- In a refrigerated centrifuge, it carries the cold chamber and the lid's release solenoid, and divides the electrics in front from the cooling unit behind.
- Datum: rotor's axis and bench; x right, y rearward, z up, mm.
- Chassis uprights: inner faces x ±130, M4 screws at y −135 and 90, z 101.
- On its top, z 112: the chamber's foam, Ø107 to Ø251, and a Ø260 guard ring.
- Passing through: motor, Ø84, swaying on rubber mounts, on the axis; drain, Ø8, at x/y −70/0; sensor, Ø8, at 0/72; wires at −34/−141.
- Solenoid: M4 at ±12/−146.5, presses down with 70 N. A return spring hooks in at 32/−148.5.
- Divider: floor at z 12. An 80 mm fan with a Ø76 bore sits on its rear face, y 136, centred at x/z 0/62, M4 on a 71.5 square. Cables cross at −92/88 and 85/50.
- Condensation is likely. 2,000 a year.

Shelf and divider meet along one edge, so a single sheet of 2 mm galvanised steel, laser-cut and bent, does both jobs without a joint. The rear flange runs down to 1 mm above the floor and carries the fan over a Ø76 hole that matches its bore.

The solenoid stands close to the front edge. That edge is turned down to 19 mm in all; even if it carried the 70 N alone across 260 mm, it would see (70 x 260 / 4) / (2 x 19² / 6) = 38 MPa. The side flanges take the uprights' screws in pressed-in nuts, because a thread cut in 2 mm would give M4 only 2 / 0.7 = 2.9 turns.

The central opening is Ø106. That leaves 11 mm round the motor for its sway, yet the foam, which starts at Ø107, is carried over its whole width. Drain and sensor pass through Ø13 holes with 2.5 mm all round, so the chamber can be lowered in without catching.

The model, in CadQuery:

```python
"""Shelf."""

import math

import cadquery as cq

SEAM = -158
PLATE = 2
FLOOR = 12
CHEEK_X, SHELF = 130, 112
CHEEK_OUT = CHEEK_X + PLATE
SHELF_SCREWS = [(-135, 101), (90, 101)]
CLINCH = {4: (5.4, 7.9), 5: (6.4, 8.7)}  # clinch nuts by thread: hole, body
GROMMET_HOLE = 13
SHELF_GROMMET = (-34, -141)
BULKHEAD_GROMMETS = [(-92, 88), (85, 50)]
BULKHEAD_Y = CHEEK_OUT + 2 * PLATE
BAY_FAN_Z = 62
BAY_FAN_SCREWS = [(s * 35.75, t * 35.75) for s in (-1, 1) for t in (-1, 1)]
LOCK_T = 3
BAR_Y = -150
SOLENOID, LOCK_SPRING = (0, BAR_Y + LOCK_T / 2), (32, BAR_Y + LOCK_T / 2)
SOLENOID_SCREWS = [(-12, 2), (12, 2)]
BOOT_R = 48
DRAIN = (-70, 0)
SENSOR = (0, 72)
DOWN = (0, 0, -1)
FRONT = (0, -1, 0)
REAR = (0, 1, 0)


def flange(edge, out, rise, width, reach, t):
    """A tab bent from the middle of an edge's inner corner, at a radius of one thickness."""
    plane = cq.Plane(edge, out, cq.Vector(out).cross(cq.Vector(rise)))
    c = math.sqrt(0.5)
    return (
        cq.Workplane(plane)
        .moveTo(0, -t)
        .threePointArc((2 * t * c, t - 2 * t * c), (2 * t, t))
        .lineTo(2 * t, reach)
        .lineTo(t, reach)
        .lineTo(t, t)
        .threePointArc((t * c, t - t * c), (0, 0))
        .close()
        .extrude(width / 2, both=True)
    )


def shifted(points, by):
    return [(x + by[0], y + by[1]) for x, y in points]


x, front, rear, under = CHEEK_X - 2 * PLATE, SEAM + 2 * PLATE, BULKHEAD_Y - 2 * PLATE, SHELF - PLATE
middle = (front + rear) / 2

shelf = cq.Workplane("XY", origin=(0, middle, under)).rect(2 * x, rear - front).extrude(PLATE)
for s in (-1, 1):
    shelf = shelf.union(flange((s * x, middle, under), (s, 0, 0), DOWN, rear - front - 8, 17, PLATE))
shelf = shelf.union(flange((0, front, under), FRONT, DOWN, 2 * x - 8, 17, PLATE))
# a bulkhead between the electrics and the cooling unit
shelf = shelf.union(flange((0, rear, under), REAR, DOWN, 2 * x - 8, under - FLOOR - 1, PLATE))

bulkhead = cq.Workplane("XZ", origin=(0, BULKHEAD_Y - PLATE, 0))
shelf = (
    shelf.copyWorkplane(bulkhead)
    .pushPoints([(0, BAY_FAN_Z)])
    .circle(76 / 2)
    .cutBlind(-PLATE)
    .pushPoints(shifted(BAY_FAN_SCREWS, (0, BAY_FAN_Z)))
    .circle(CLINCH[4][0] / 2)
    .cutBlind(-PLATE)
    .pushPoints(BULKHEAD_GROMMETS)
    .circle(GROMMET_HOLE / 2)
    .cutBlind(-PLATE)
)

top = cq.Workplane("XY", origin=(0, 0, SHELF))
shelf = (
    shelf.copyWorkplane(top)
    .pushPoints([(0, 0)])
    .circle(BOOT_R + 5)
    .cutBlind(-PLATE)
    .pushPoints([DRAIN, SENSOR])
    .circle(13 / 2)
    .cutBlind(-PLATE)
    .pushPoints([SHELF_GROMMET])
    .circle(GROMMET_HOLE / 2)
    .cutBlind(-PLATE)
    .pushPoints(shifted(SOLENOID_SCREWS, SOLENOID))
    .circle(4.5 / 2)
    .cutBlind(-PLATE)
    .pushPoints(shifted([(-2.5, 0), (2.5, 0)], LOCK_SPRING))
    .circle(2.5 / 2)
    .cutBlind(-PLATE)
)

side = cq.Workplane("YZ", origin=(CHEEK_X, 0, 0))
shelf = (
    shelf.copyWorkplane(side)
    .pushPoints(SHELF_SCREWS)
    .circle(CLINCH[4][0] / 2)
    .cutBlind(-2 * CHEEK_X)
)

result = shelf
```
